- Closes the back of a hanging toy sloth's flat body with a rounded rump and a stub of a tail. It carries no limbs.
- Coordinates from the middle between the crank axles, on the centre plane: x forward, z up, y left.
- Held by one cradle peg at x -34.8, z -18, a hexagon 4 mm across flats and stretched 2 mm along x. It runs from y = +1, where its lug's face is, to y = -3.5.
- In front of it stands the gear case, to x -30 and z 10, with a top corner radius of 9 mm.
- Nothing on the rail stops the sloth. At the rear end of its run the axis of the rail's upright, a rod 4 mm thick, stands at x -49, so keep within x -47.
- A child may press 10 N down on the tail end.
- Fitted and removed by hand; 50,000 a year.

A flat plate is enough here, since nothing hangs on it. I make it 2 mm thick in injection moulded ABS, with its outline as the only decoration. It ends at x -46, so 10 N there turns it about the peg with 10 x 11.2 = 112 N·mm.

That torque goes through the socket. A 2.5 mm boss on the right side deepens it from 2 to 4.5 mm. Its two long flats are 0.07 mm tight at the far end, and the rest guide the peg, so the tail goes on by hand without a screw. A lead-in at the mouth helps to find the peg.

At the top a strip about 2 mm deep runs forward over the case's shoulder to x -20. It keeps 0.2 mm off the case and carries the line of the back over the corner. The mould parts in the middle of the plate, and a core pin forms the hexagon.

CAD program (FreeCAD, mm):

```python
"""Sloth tail, drawn in side view from the brief's origin: X is forward, Y is up (the brief's z), and Z points to the animal's right (the brief's -y)."""

import math
import FreeCAD as App
import Part
from FreeCAD import Vector

DRAFT = 1
LEAD_IN = 0.3
GAP = 0.2  # end play, and room between pieces that stand still
GRIP_PLAY = 0.05
KEY_GRIP, KEY_RELIEF = 0.07, 0.2  # a hexagon is gripped by two crowned flats and guided by the other four, and its corners stand free
KEY_LAND = 2  # only the far end of its socket grips
CASE_X = 30
CASE_TOP = 10
CASE_BOTTOM = -18
CASE_TOP_R = 9
LUG_X = 34.8
LUG_D = 6.4
LUG_AF = 4
LUG_STRETCH = 2
PLATE_T = 2
PLATE_BOSS_L, PLATE_BOSS_H = 9, 2.5
SLOTH_REAR = [[(-20, 12.2), (-27, 12), (-33.5, 10), (-38, 6.5), (-42.5, 4.5), (-45, 5)], [(-45, 5), (-45.9, 4.6), (-46, 3.5)],
              [(-46, 3.5), (-42, -0.5), (-40, -6.5), (-38.5, -11), (-36, -16), (-30, -19)]]


def polar(length, angle, start=(0, 0)):
    return start[0] + length * math.cos(math.radians(angle)), start[1] + length * math.sin(math.radians(angle))


def outline(curves, z=0):
    """A wire at height z along a chain of corners (one point), lines (two), arcs (three) and splines; straight lines close what lies between them."""
    edges = []
    for curve, following in zip(curves, curves[1:] + curves[:1]):
        points = [Vector(x, y, z) for x, y in curve]
        if len(points) == 2:
            edges.append(Part.LineSegment(*points).toShape())
        elif len(points) == 3:
            edges.append(Part.Arc(*points).toShape())
        elif len(points) > 3:
            spline = Part.BSplineCurve()
            spline.interpolate(points)
            edges.append(spline.toShape())
        if curve[-1] != following[0]:
            edges.append(Part.LineSegment(points[-1], Vector(following[0][0], following[0][1], z)).toShape())
    return Part.Wire(edges)


def hexagon(across, stretch=0):
    """The corners of a hexagon of this size across flats, one on +X, drawn out along X by stretch."""
    return [(x + math.copysign(stretch / 2, x), y) for x, y in (polar(across / math.sqrt(3), 60 * k) for k in range(6))]


def key_section(across, stretch=0, z=0):
    """The hole for such a hexagon. The two flats that lie along X grip it, and the others guide it."""
    corners, lands = hexagon(across + KEY_RELIEF, stretch), [hexagon(across + fit, stretch) for fit in (GRIP_PLAY, GRIP_PLAY, -KEY_GRIP) * 2]
    return outline([[corners[k - 1], tuple((a + b) / 2 for a, b in zip(land[k - 1], land[k])), corners[k]] for k, land in enumerate(lands)], z)


def key_socket(across, depth, stretch=0):
    """The room of a push fit on +Z that carries torque, with a lead-in and a slip fit at its mouth."""
    flares = (0, 2 * LEAD_IN), (LEAD_IN, 2 * KEY_GRIP), (depth - KEY_LAND, 0), (depth, 0)
    return Part.makeLoft([key_section(across + flare, stretch, z) for z, flare in flares], True, True)


def slot(length, width, z=0):
    """A slot along X, of this size overall."""
    x, r = (length - width) / 2, width / 2
    return outline([[(x, -r), (x + r, 0), (x, r)], [(-x, r), (-x - r, 0), (-x, -r)]], z)


def case_room(grow=0):
    """The rear half of the case, with the room below it."""
    x, top, radius = CASE_X + grow, CASE_TOP + grow, CASE_TOP_R + grow
    centre = (radius - x, top - radius)
    return outline([[(centre[0], top), polar(radius, 135, centre), (-x, centre[1])],
                    [(-x, -2 * CASE_X)], [(0, -2 * CASE_X)], [(0, top)]], -PLATE_T / 2)


thickness = Vector(0, 0, PLATE_T)
tail = Part.Face(outline(SLOTH_REAR + [[(-CASE_X, 0)], [(SLOTH_REAR[0][0][0], 0)]], -PLATE_T / 2)).extrude(thickness)
tail = tail.cut(Part.Face(case_room(GAP)).extrude(thickness))

lug = Vector(-LUG_X, CASE_BOTTOM, 0)
base = Part.Face(slot(PLATE_BOSS_L, LUG_D, -PLATE_T / 2)).extrude(thickness).translated(lug)
inset = 2 * PLATE_BOSS_H * math.tan(math.radians(DRAFT))
boss = Part.makeLoft([slot(PLATE_BOSS_L, LUG_D, PLATE_T / 2),
                      slot(PLATE_BOSS_L - inset, LUG_D - inset, PLATE_T / 2 + PLATE_BOSS_H)], True, True).translated(lug)
plate = tail.fuse(base).fuse(boss).removeSplitter()

socket = key_socket(LUG_AF, PLATE_T + PLATE_BOSS_H, LUG_STRETCH)
plate = plate.cut(socket.translated(lug + Vector(0, 0, -PLATE_T / 2)))

result = plate
Part.show(result)
```
